- One of two parallel arms that let a floor robot's squeegee rise and fall without tipping.
- Datum: the arm's front pivot axis. The rear axis is 121 mm away and parallel to it.
- Both pivots are 12 mm pins in flanged polymer bushes, 14 mm outside, with 1 mm flanges.
- At each pin the arm works between two plates whose inner faces are 47 mm apart.
- The two arms' pivots are 42 mm apart in height; they swing from 18 degrees below level to 28 above and mustn't touch.
- With the squeegee right up, the lift actuator's motor, 30 mm across, dips from above between the upper arm's flanges, to 1 mm below the line of its pivots.
- Worst load: 2.4 kN of pull along the lower arm when the squeegee snags. Side knocks also twist it.
- Constantly wet, with detergent.
- 400 a year for both positions.

Two separate flat bars would carry the pull but lean under a side knock. A folded channel ties them together. It is 3 mm 304 stainless, 44 mm wide outside. With two bush flanges that makes 46 mm, which leaves 1 mm of play between the plates.

Each flange is 26 mm deep round its 14 mm bush hole, so the section beside the hole is 12 x 3 mm. Over both flanges that is 72 mm², and 2.4 kN gives 33 MPa.

The web lies under the pivots, its underside 19.5 mm below the axes, and spans only the middle 73 mm. At 28 degrees the arms' axes close up to 37 mm. The upper arm's web then still clears the lower arm's flanges by nearly 5 mm.

The blank is laser cut and bent twice, and the bush holes are reamed. It is then tumbled and powder coated, with the bush holes plugged to keep their fit.

The model, in build123d:

```python
"""Squeegee link."""

import math
from build123d import *

LINK_PIN = 12
LINK_T = 3
SQUEEGEE_LINK_W, CARRIER_PINS, HEAD_PINS = 44, [(130, 94), (130, 136)], [(250, 110), (250, 152)]
CUT = Mode.SUBTRACT


def polygon(corners):
    """A face through corners (x, y), or (x, y, radius) where they are rounded."""
    face = Face(Wire.make_polygon([c[:2] for c in corners]))
    for c in corners:
        if len(c) > 2:
            face = face.fillet_2d(c[2], [face.vertices().sort_by_distance((*c[:2], 0))[0]])
    return face if face.normal_at().Z > 0 else -face


class Folded(BaseSketchObject):
    """The section of a folded sheet, t thick to the left of a line. A corner's third number is its inside radius (t if none)."""

    def __init__(self, t, *line, mode=Mode.ADD):
        ways = [(Vector(b[:2]) - Vector(a[:2])).normalized() for a, b in zip(line, line[1:])]
        near, far = [], []
        for corner, a, b in zip(line, ways[:1] + ways, ways + ways[-1:]):
            across = Vector(corner[:2]) + Vector(-a.Y - b.Y, a.X + b.X) * (t / (1 + a.dot(b)))
            r, turn = (*corner, t)[2], a.cross(b).Z
            radii = [(), ()] if abs(turn) < 1e-9 else [(r + t,), (r,)][:: 1 if turn > 0 else -1]
            near.append((*corner[:2], *radii[0]))
            far.append((across.X, across.Y, *radii[1]))
        super().__init__(polygon(near + far[::-1]), mode=mode)


def holes(d, *places):
    """Round holes in the open sketch."""
    with Locations(*places):
        Circle(d / 2, mode=CUT)


def window(x0, x1, y0, y1, r, mode=CUT):
    """A rounded rectangle between limits, in the open sketch."""
    with Locations(((x0 + x1) / 2, (y0 + y1) / 2)):
        RectangleRounded(abs(x1 - x0), abs(y1 - y0), r, mode=mode)


length = math.dist(CARRIER_PINS[0], HEAD_PINS[0])
width = SQUEEGEE_LINK_W

with BuildPart() as part:
    with BuildSketch(Plane.YZ.offset(-13)):
        Folded(LINK_T, (-width / 2, 13), (-width / 2, -19.5), (width / 2, -19.5), (width / 2, 13))
    extrude(amount=length + 26)
    with BuildSketch(Plane.XZ):
        with Locations((length / 2, 0)):
            SlotCenterToCenter(length, 26)
        window(24, length - 24, -30, 0, 1, Mode.ADD)
        holes(LINK_PIN + 2, (0, 0), (length, 0))
    extrude(amount=width, both=True, mode=Mode.INTERSECT)

result = part.part
```
